- Top of a vented hydraulic oil tank on a mobile machine. It carries the tank's fittings and a cleaning hatch.
- Datum: centre of the tank, seen from above.
- Tank: 460 (x) × 490 (y) outside, walls of 3 mm sheet.
- Return filter at (−60, 110): body 100 across, flange 124 across, two M10 screws at x ± 75 that reach 13 mm down.
- Filler breather at (195, 50): M24 × 1.5. Level switch at (120, 160): M20 × 1.5.
- Hatch: 250 across, eight M8 bolts on a 222 circle reaching 11 mm down. Place it where it clears the rest. An arm must pass through.
- Oil to 80 °C, vibration, no pressure.
- 60 a year.

Two large openings and twelve threads meet in one plate. In 3 mm sheet each thread would need a welded boss, and the lid would warp under the hatch's gasket. A plate 12.7 mm thick holds every thread directly and stays flat.

The hatch goes to (−90, −110), the free corner. Its rim clears the filter's flange by 35 mm and the lid's edge by at least 16 mm. The opening is 190 across, enough for an arm, and leaves a 30 mm ring for the gasket.

The lid measures 472 × 502, 6 mm past the walls all round, so a fillet weld runs on the ledge. It is laser-cut from S235, then drilled and tapped. The threads go right through into the tank, so their screws are set in sealing thread locker.

CAD program (build123d, mm):

```python
"""Tank lid."""

import cmath
import math
from build123d import *

T13 = 12.7
TANK_X = 460
TANK_Y = 490
FILTER_AT = (-60, 110)
FILLER_AT = (195, 50)
SWITCH_AT = (120, 160)
HATCH_AT = (-90, -110)
HATCH_OPEN = 190
HATCH_CIRCLE = 222


def swing(origin, angle, point):
    return origin + point * cmath.rect(1, math.radians(angle))


def xy(point):
    return point.real, point.imag


def circle_of(across, count, start=0):
    return [xy(swing(0, start + 360 * k / count, across / 2)) for k in range(count)]


def holes(d, *spots):
    with Locations(*spots):
        Circle(d / 2, mode=Mode.SUBTRACT)


with BuildPart() as lid:
    with BuildSketch():
        RectangleRounded(TANK_X + 12, TANK_Y + 12, 8)
        holes(101, FILTER_AT)
        holes(10, *((FILTER_AT[0] + x, FILTER_AT[1] + y) for x, y in circle_of(150, 2)))
        holes(24, FILLER_AT)
        holes(20, SWITCH_AT)
        holes(HATCH_OPEN, HATCH_AT)
        holes(8, *((HATCH_AT[0] + x, HATCH_AT[1] + y) for x, y in circle_of(HATCH_CIRCLE, 8)))
    extrude(amount=T13)

result = lid.part
```
